The throttle of an air tool closes on this bush, which stands upright in an aluminium housing. z is height above the tool's axis.

- Housing bore from the top: 14 mm down to a shoulder at z = -6, 11 mm down to -14.1, a taper to 10 mm at -14.97, then 10 mm and open below. At the shoulder the 11 mm bore has a lead-in for the O-ring, 11.7 mm wide and 0.6 mm deep.
- A 4 mm feed hole to the motor opens in the bore's side at z = -12.
- Valve stem: 3.96 mm, with a 3 mm neck from z = -14 to -8. It lifts 2.1 mm. Its own small O-ring, at z = -18.7 when shut, must stay in a close bore.
- The stem's head carries a sealing O-ring, 3.5 x 2 mm, centred at z = -5.8 when shut.
- A regulator stands above, from z = -4.3.
- Air at 6.3 bar from above; no leak past the outside.
- It goes in by hand, at any angle. 20,000 a year.

The seat and the stem's guide must be in line, so both are turned in one chucking, from brass, which suits a sliding steel stem. The guide is 4 mm. Above it the bore opens to 6.2 mm round the stem's neck, then flares to 10 mm at 45 degrees as the seat.

Air leaves through four 3 mm holes into an outside groove 4 mm wide, level with the feed hole. The groove feeds the motor whichever way the bush is turned. The holes give 28 mm² against the feed's 12.6.

An O-ring groove above and one below seal the outside, each squeezing a 1.5 mm cord by 20 percent. The lower one works in the 10 mm bore, so on its way down it passes the feed hole without touching it.

A 13.4 mm flange rests on the housing's shoulder. Air on the 11 mm bore presses it there with about 60 N.

The model, in CadQuery:

```python
"""Valve bush, lying along X: x here is the brief's z, the height above the tool's axis."""

import cadquery as cq

FEED_R = 12
FEED_D = 4
SEAL_GROOVE_W = 2
VALVE_FLOOR = -6
BUSH_BORE = 11
SEAT_Z = -4.6
NOSE_BORE = 10
BUSH_NOSE, BUSH_D, BUSH_NOSE_D = -25.6, BUSH_BORE - 0.06, NOSE_BORE - 0.06
RING_GROOVE, BUSH_PORT_D = (-FEED_R - FEED_D / 2, FEED_D, 8), 3
BUSH = [(BUSH_NOSE, 6.6), (BUSH_NOSE + 1.2, 9), (-18.6, 9), (-17.8, BUSH_NOSE_D), (-FEED_R, BUSH_NOSE_D), (-FEED_R, BUSH_D), (VALVE_FLOOR, BUSH_D),
        (VALVE_FLOOR, 13.4), (SEAT_Z, 13.4)]
NOSE_GROOVE, BUSH_GROOVE = (-17, SEAL_GROOVE_W, 7.6), (-9.2, SEAL_GROOVE_W, 8.6)
BUSH_INSIDE = [(BUSH_NOSE, 4), (-14.9, 4), (-14, 5), (-14, 6.2), (SEAT_Z - 1.9, 6.2), (SEAT_Z, 10)]


def turned(outline):
    """A solid of revolution about X."""
    points = [(outline[0][0], 0), *[(x, d / 2) for x, d in outline], (outline[-1][0], 0)]
    return cq.Workplane("XY").polyline(points).close().revolve(360, (0, 0, 0), (1, 0, 0))


def grooves(*rings):
    """What turned grooves (x, width, root diameter) take away."""
    profile = cq.Workplane("XY")
    for x, width, d in rings:
        profile = profile.moveTo(x, d / 2).rect(width, 4, centered=False)
    return profile.revolve(360, (0, 0, 0), (1, 0, 0))


bush = (
    turned(BUSH)
    .cut(turned(BUSH_INSIDE))
    .cut(grooves(NOSE_GROOVE, RING_GROOVE, BUSH_GROOVE))
)
for plane in ("XY", "XZ"):
    port = cq.Workplane(plane, origin=(-FEED_R, 0, 0)).circle(BUSH_PORT_D / 2).extrude(BUSH_BORE / 2, both=True)
    bush = bush.cut(port)

result = bush
```
